Someone will tug at a servo motor's power cable while wiring the robot, and up to 80 N must stop at the jacket, before the connections. Two jaws grip it under a cover; yours is the lower one, against the motor's wall.

The cable is 7 mm thick and its axis runs 7.25 mm above the wall. The wall has two M2.5 threads, 13 mm apart, one on each side of the cable. The upper jaw, already designed, meets yours at the height of the cable's axis, and its screws pass through both. It squeezes the jacket by 0.3 mm.

Along the cable, a rubber grommet begins 3.1 mm from the threads' centre line. Across it there is 20 mm of room. The wires beside it carry 200 V, and the wall gets hot. Build rate: 20,000 motors a year.

A plastic jaw won't cut the jacket and insulates if a wire chafes, so this is a moulding in PBT-GF30 V0, which also bears the warm wall.

It is 19 × 5.6 mm, which leaves 0.3 mm to the grommet, and 7.25 mm high. The cable's bed has the jacket's own radius of 3.5 mm, but its axis lies 0.3 mm above the joint. The jaw therefore squeezes the jacket by 0.3 mm before the two jaws meet, and they can't crush it further. A rib across the bed bites another 0.25 mm, so a pull has to drag the jacket over an edge as well as against friction. Whether that holds 80 N has to be tested.

Under the bed a pocket 2.4 mm deep leaves a wall of 1.65 mm, which avoids a thick lump and its sink marks. The foot is the parting face. The outside tapers by 1°, and the two screw holes taper too, so it leaves a plain two-part mould.

The part in CadQuery (millimetres):

```python
"""Cable clamp base."""

import cadquery as cq

GASKET_SET = 0.75
CORE_FILLET = 0.6
CLEAR = {2: 2.4, 2.5: 2.9, 3: 3.4, 4: 4.5}
POWER_D = 7
POWER_AXIS = 6.5
CLAMP = (19, 5.6)
CLAMP_POCKET = (7.4, 2.4, 2.4)
CLAMP_SCREWS = 13
CLAMP_H, CLAMP_SQUEEZE, CLAMP_RIB = GASKET_SET + POWER_AXIS, 0.3, 0.25  # each jaw squeezes the jacket, and its rib bites deeper


def cored(section, depth, taper):
    """A drafted pocket with a rounded floor."""
    return section.extrude(depth, taper=taper).faces(">Z").edges().fillet(CORE_FILLET)


def clamp_seat(z):
    """The cable's bed in a jaw, along Y at that height, with a rib across it."""
    r, end = POWER_D / 2, CLAMP[1] / 2 + 1
    return (
        cq.Workplane("XY", origin=(0, 0, z))
        .polyline([(0, -end), (r, -end), (r, -0.6), (r - CLAMP_RIB, -0.2), (r - CLAMP_RIB, 0.2), (r, 0.6), (r, end), (0, end)])
        .close()
        .revolve(360, (0, 0), (0, 1))
    )


def clamp_pocket():
    """Cores out the base under the cable's bed."""
    return cored(cq.Workplane("XY").slot2D(*CLAMP_POCKET[:2]), CLAMP_POCKET[2], 2)


screw_hole = cq.Solid.makeCone(CLEAR[2.5] / 2 - 0.1, CLEAR[2.5] / 2, CLAMP_H)
screw_holes = (
    cq.Workplane("XY")
    .rarray(CLAMP_SCREWS, 1, 2, 1)
    .eachpoint(lambda loc: screw_hole.moved(loc))
)

base = (
    cq.Workplane("XY")
    .placeSketch(cq.Sketch().rect(*CLAMP).vertices().fillet(2.5))
    .extrude(CLAMP_H, taper=1)
    .cut(clamp_seat(CLAMP_H + CLAMP_SQUEEZE))
    .cut(clamp_pocket())
    .cut(screw_holes)
)

result = base
```
